The poppet of a gas regulator can chatter. This small part guides its tail and adds a little steady friction. Heights are from the foot of the metal sleeve that holds it.

- Grip a polished tail 4.0 mm in diameter that runs right through and slides up to 0.8 mm.
- Sit in the sleeve's cone, which leans 20 degrees from the axis and widens from 4.5 mm at 0.8 mm height to 6.8 mm at 4.0 mm. Above that the bore stays 6.8 mm.
- Carry the lower end of the poppet's spring at 7.0 mm height. The spring is 6.4 mm across, of 1 mm wire, and pushes down with 22 N.
- Drag must stay well below those 22 N, so that the spring still shuts the valve, and must persist as the part wears.
- Surrounded by oxygen at up to 100 bar, without grease, -30 to +74 °C.
- Quantity: 1,500 a year.

I let the spring that is already there make the grip. It pushes a slit cone into the sleeve, and the cone closes on the tail. PTFE runs dry and suits oxygen. At this quantity it is turned from rod and the slit is milled.

The cone has the sleeve's 20 degrees and runs from 5 to 6.6 mm in diameter. Neglecting friction on the cone, 22 N / tan 20° = 60 N presses on the tail. At a friction of 0.06 that drags with about 3.6 N, a sixth of the spring's force. This is an estimate still to be tested.

The slit is 1.5 mm wide and goes through one side only, so the part stays in one piece. It can close by 1.5 / π = 0.5 mm in diameter, which takes up wear.

The bore is 3.95 mm, so it grips from the start, with a small countersink to lead the tail in. The flat top, 6.6 mm across, supports the 6.4 mm spring everywhere but at the slit.

The model, in CadQuery:

```python
"""Damper. A slit cone: the poppet spring wedges it into the sleeve, which closes it on the poppet's tail."""

from math import radians, tan
import cadquery as cq

SQUEEZE = 0.05
WEDGE_ANGLE = 20
DAMPER_D, DAMPER_END_D, DAMPER_Z, DAMPER_H, DAMPER_SLIT = 6.6, 5, 1.5, 5.5, 1.5
POPPET_TAIL_D = 4


def wedge(d):
    """Where the cone of sleeve and damper has the diameter d, from the sleeve's foot."""
    return d, DAMPER_Z + (d - DAMPER_END_D) / 2 / tan(radians(WEDGE_ANGLE))


top = DAMPER_Z + DAMPER_H
points = [(0, DAMPER_Z), wedge(DAMPER_END_D), wedge(DAMPER_D), (DAMPER_D, top), (0, top)]
damper = (
    cq.Workplane("XZ")
    .polyline([(d / 2, z) for d, z in points])
    .close()
    .revolve(360, (0, 0, 0), (0, 1, 0))
    .faces(">Z")
    .workplane(origin=(0, 0, top))
    .cskHole(POPPET_TAIL_D - SQUEEZE, POPPET_TAIL_D + 0.4, 90)
)
slit = cq.Workplane("XY").box(DAMPER_SLIT, DAMPER_D, top, centered=(True, False, False))

result = damper.cut(slit)
```
